When a battery is pushed down into a drone, a ramp on its side drives this sliding catch back, and a spring then shoots it over a ledge. Distances are from the drone's centre. The ledge's edge is at 48 mm. The guiding bore, 4.1 mm in diameter, runs from 48.6 to 71 mm, where it is closed. The spring lies behind the catch and needs at least 7 mm when pressed. A finger knob with an M2 thread stands on the catch, at 58 mm when shut, and can draw it back by 3.5 mm, which must free the ledge. If the drone is lifted by its battery, the ledge pushes up with 91 N. Rain, grit and 200 pieces a year are to be expected.

The travel sets the reach: with the tip at 45.2 mm it covers 2.8 mm of the ledge, and 3.5 mm of draw clears it by 0.7 mm. A plain pin of 4 mm in stainless 303 is turned in one operation, does not rust in its bore, and tumbling smooths it.

The ledge pushes about 2 mm outside the bore's mouth. That is 91 x 2 = 182 N mm on a section modulus of 6.3 mm³, or 29 MPa, which is low for this steel.

At 15 mm long, 11.6 mm stay in the bore when shut, and 7.3 mm remain for the spring when drawn. The tip has a 0.8 mm chamfer to ride on the ramp. A cross hole 12.8 mm from the tip is tapped M2 for the knob, far from the loaded end.

The model, in CadQuery:

```python
"""Latch bolt, along z: z = 0 on its tip, which is 45.2 mm from the drone's centre when shut, and z runs outward."""

import cadquery as cq

BOLT_D = 4
BOLT_TIP = 45.2
BOLT_L = 15
BOLT_KNOB = 58

r = BOLT_D / 2
result = (
    cq.Workplane("XY")
    .circle(r)
    .extrude(BOLT_L)
    .faces("<Z")
    .chamfer(0.8)
    .cut(cq.Workplane("XZ", origin=(0, 0, BOLT_KNOB - BOLT_TIP)).circle(1).extrude(r, both=True))
)
```
